Two counterweights of 136 kg run up and down inside square steel uprights at 0.8 m/s, dry and in dust. Each needs a guide at its top and bottom end, 775 mm apart, to keep it off the walls.

The upright is 188 mm square inside, with 6 mm corner radii. Take its centre as datum, x toward the machine's outer side. The weight has M10 threads in its ends at x 10, y ±55. It hangs on a chain at x 40, y 0, whose M12 anchor and 18 mm nut must stay reachable with a tool. The weight's own centre is at x 25.

A drive chain, 23 mm wide in x and 16 mm in y, passes the weight at x -62. It runs at y +40 in the right upright and at y -40 in the left. We need 480 guides a year.

The side load is small. The weight hangs 15 mm off its centre, so 1,334 N x 15 / 775 presses each guide with 26 N. What counts is dry sliding on rough steel, so I choose acetal, laser-cut from 15 mm plate.

The guide is 184 mm square, which leaves 2 mm a side. Acetal grows about 0.8 mm over this width in 40 degrees, so it will not jam. Its 10 mm corners clear the tube's 6 mm radii.

The drive chain changes sides between the uprights. One opening of 36 x 120 mm, centred on y 0, lets it pass at either place, so a single piece serves all four positions. A 60 mm hole round the anchor leaves room for an open crowfoot spanner on the nut.

Acetal creeps under a screw head. The two screw holes are therefore 16.2 mm, for steel sleeves as long as the plate is thick, and the screws clamp on those.

CAD program (FreeCAD, mm):

```python
"""Weight guide. Slides in the upright; +x is the outer side."""

import FreeCAD as App
import Part
from FreeCAD import Vector

PULLEY_W = 36
UPRIGHT_W, UPRIGHT_WALL = 200, 6
UPRIGHT_X = 1345
SPAN = 2 * UPRIGHT_X - UPRIGHT_W
IDLER_COLLAR_L = 14  # of the chain and belt idlers
AXLE_REACH = IDLER_COLLAR_L + PULLEY_W / 2
CHAIN_X = SPAN / 2 + UPRIGHT_WALL + AXLE_REACH
SHEAVE_X = 1385
WEIGHT_X = 1370
WEIGHT_SCREWS = [(-15, -55), (-15, 55)]
GUIDE, GUIDE_T, GUIDE_SLEEVE = 184, 15, 16


def rounded_block(x, y, w, h, r):
    """A block of the guide's thickness, centred on x, y, with rounded upright edges."""
    block = Part.makeBox(w, h, GUIDE_T, Vector(x - w / 2, y - h / 2, 0))
    return block.makeFillet(r, [e for e in block.Edges if e.BoundBox.ZLength > GUIDE_T / 2])


guide = rounded_block(0, 0, GUIDE, GUIDE, 10)
cuts = [
    rounded_block(CHAIN_X - UPRIGHT_X, 0, 36, 120, 8),  # the drive chain's rear run passes here
    Part.makeCylinder(30, GUIDE_T, Vector(SHEAVE_X - UPRIGHT_X, 0, 0)),  # room for the leaf chain's anchor and its nut
]
for x, y in WEIGHT_SCREWS:
    cuts.append(Part.makeCylinder(GUIDE_SLEEVE / 2 + 0.1, GUIDE_T, Vector(WEIGHT_X - UPRIGHT_X + x, y, 0)))

result = guide.cut(cuts)
Part.show(result)
```
